The robot needs a face: a board that stands up from its body and carries two self-adhesive eyes, 18 mm across. With the robot upright, the eyes must show fully above wheels whose tops are 58 mm over the axle.

Heights count from the axle, widths from the centre line.
- The board stands on a shelf at -23.5 mm, which has a slot 15.25 x 2.75 mm, 2.5 mm deep.
- It fits between two side plates, inner faces at ±12.7, tops at +4. Each is 2.5 mm thick and has an upright slot 10 mm high and 2.75 mm wide, centred at -9.75 mm. The board must hold there without glue or rattle.
- Nothing above +95 mm, and no wider than 85 mm.

Children will press down on it with up to 20 N, and knock it. Bare wood, as for the rest of the body; 20,000 a year.

Laser-cut 2.5 mm plywood gives the bare wooden face and its joints in one cut. The face is 49 x 21 mm, with room for two 18 mm eyes and a gap between them. Its top is at 78 mm, so eyes in its middle have their lower edge at 58.5, clear of the wheels.

The neck is 20 mm wide. Taken as a free-standing strut from the side plates' tops, 74 mm long, and with 4 GPa for the wood, it buckles at π² x 4000 x 26 / (4 x 74²) = 47 N, against 20 N.

Below +4 mm the board is 25.4 mm wide and fills the gap. A side tab 10.1 mm wide enters each 10 mm slot. Slits of 0.3 mm make its edges springy, which stops rattle without glue.

Such fingers should not take knocks, so a plain foot, 15 mm wide and 2.5 mm long, stands in the shelf.

The part in CadQuery (millimetres):

```python
"""Head."""

import cadquery as cq

PLY = 2.5
TAB = 10  # height of the side plates' slots
TAB_GRIP = 0.1  # a slit tab is so much wider than its slot, against rattle; the plates lock each other by their shape
TAB_LEAD = 0.5  # lead-in on a tab's corners
FINGER = 2  # each edge of a slit tab is a spring finger
SLIT = 0.3
SLIT_DEPTH = 2.5  # into the plate, where the slit turns outward
SLIT_TURN = 2.3
CORNER_R = 2
GAP = 25.4  # between the side plates
SIDE_H = 30
FLOOR_Z = -26  # underside of the shelf, level with the side plates' lower edges
HEAD_W = 49
HEAD_H = 21
HEAD_TOP = 78
NECK_W = 20
SHOULDER_H = 3
HEAD_FOOT = 15  # tenon in the shelf
BED_TOP = FLOOR_Z + PLY
SIDE_TOP = FLOOR_Z + SIDE_H
HEAD_TAB_Z = (BED_TOP + SIDE_TOP) / 2


def tab_solid(width):
    """A tab one sheet long that stands out along +x."""
    return (
        cq.Workplane("XY")
        .box(PLY, width, PLY, centered=(False, True, False))
        .edges("|Z and >X")
        .chamfer(TAB_LEAD)
    )


def slit_solid(width):
    """Two cuts that run through such a tab and turn outward in the plate: they free its spring fingers."""
    y = width / 2 - FINGER - SLIT / 2
    turn = cq.Workplane("XY").box(SLIT, SLIT_TURN, PLY, centered=False)
    return (
        cq.Workplane("XY")
        .box(SLIT_DEPTH + PLY, SLIT, PLY, centered=False)
        .union(turn)
        .translate((-SLIT_DEPTH, y, 0))
        .mirror("XZ", union=True)
    )


tab, slits, foot = tab_solid(TAB + TAB_GRIP), slit_solid(TAB), tab_solid(HEAD_FOOT)
chin = HEAD_TOP - HEAD_H
head = (
    cq.Workplane("XY")
    .polyline([
        (0, BED_TOP), (GAP / 2, BED_TOP), (GAP / 2, SIDE_TOP), (NECK_W / 2, SIDE_TOP + SHOULDER_H),
        (NECK_W / 2, chin), (HEAD_W / 2, chin), (HEAD_W / 2, HEAD_TOP), (0, HEAD_TOP),
    ])
    .close()
    .extrude(PLY)
    .edges("|Z and >X")
    .fillet(CORNER_R)
    .union(tab.translate((GAP / 2, HEAD_TAB_Z, 0)))
    .cut(slits.translate((GAP / 2, HEAD_TAB_Z, 0)))
    .mirror("YZ", union=True)
    # takes a knock on the head off the spring fingers
    .union(foot.rotate((0, 0, 0), (0, 0, 1), -90).translate((0, BED_TOP, 0)))
)

result = head
```
